A high-pressure milk pump needs a guide that centres its plunger and backs up the rod seal. The plunger is ceramic, 6 mm in diameter, and moves 53 mm at up to 45 mm/s.

The guide sits in a 13 mm H7 bore. Taking the seal's rear face as datum, the flat floor that supports the guide lies 8 mm behind it, with a 7 mm hole for the plunger. The seal measures 6 x 13 x 4 mm and pushes on the guide with 2.1 kN at the working 200 bar, and with 2.9 kN at 280 bar, when the relief valve opens. Expect 45 °C, traces of milk and detergent, and no oil. Yearly need: 60.

With no oil and a ceramic plunger, the guide should be a plastic that slides dry and can't score. Acetal does that and turns and reams cleanly.

The bore is 6.04 mm, so the plunger has 0.02 mm a side. That centres it and leaves the seal little gap to creep into. Outside, 12.97 mm slips into the 13 mm bore, whose wall then supports the plastic. The length is 8 mm, so the guide fills the space between seal and floor. A 0.3 mm chamfer eases one outer edge, and a lead-in the bore.

The floor bears on about 82 mm², between the chamfer and the 7 mm hole. That makes 26 MPa at 200 bar and 36 MPa at 280 bar. At 45 °C acetal yields at about 50 MPa, but it creeps, and as the wall holds it in, it creeps toward the plunger. So the guide's length and bore should be checked when the seal is changed, and a guide that grips the plunger replaced.

CAD program (build123d, mm):

```python
"""Plunger guide. Backs the seal and centres the plunger, with 0.02 a side.

z = 0 is the chamfered end, which stands on the floor; the seal's rear face is at z = 8.
"""

import math
from build123d import *

UP = (0, 0, 1)
LEAD_IN = 0.5
PLUNGER_D = 6
GUIDE_L = 8
SEAL_D = 13


def revolved(steps):
    """The solid about Z whose diameter follows the steps (d, z)."""
    points = [(0, steps[0][1])] * bool(steps[0][0]) + [(d / 2, z) for d, z in steps] + [(0, steps[-1][1])] * bool(steps[-1][0])
    return Solid.revolve(Face(Wire.make_polygon([(r, 0, z) for r, z in points])), 360, Axis.Z)


def turned(*steps):
    """Revolves the outline (d, z), listed from the bottom up."""
    add(revolved(steps))


def bore(kind, d, depth, way, points, steps, **more):
    """Cuts a hole of the outline steps at each point; kind, d, depth and the rest only describe it."""
    cutter = revolved(steps)
    add([(Plane(point, z_dir=way).location * cutter) for point in points], mode=Mode.SUBTRACT)


def point_of(d):
    """The height of a 140 degree drill point."""
    return d / 2 * math.tan(math.radians(20))


def seat(d, depth, way, points, blind=True, lead=LEAD_IN, flat=False):
    """A reamed or bored H7 seat with its lead-in; a small blind one ends in its drilled pilot, unless it is bored flat."""
    steps = [(d + 2 * lead, 0)] * bool(lead) + [(d, lead), (d, depth)]
    if blind and d <= 12 and not flat:
        steps += [(d - 0.2, depth), (d - 0.2, depth + 0.6), (0, depth + 0.6 + point_of(d - 0.2))]
    bore("seat", d, depth, way, points, steps, blind=blind, lead=lead, flat=flat)


with BuildPart() as guide:
    turned((SEAL_D - 0.63, 0), (SEAL_D - 0.03, 0.3), (SEAL_D - 0.03, GUIDE_L))
    seat(PLUNGER_D + 0.04, GUIDE_L, UP, [(0, 0, 0)], blind=False, lead=0.3)

result = guide.part
```
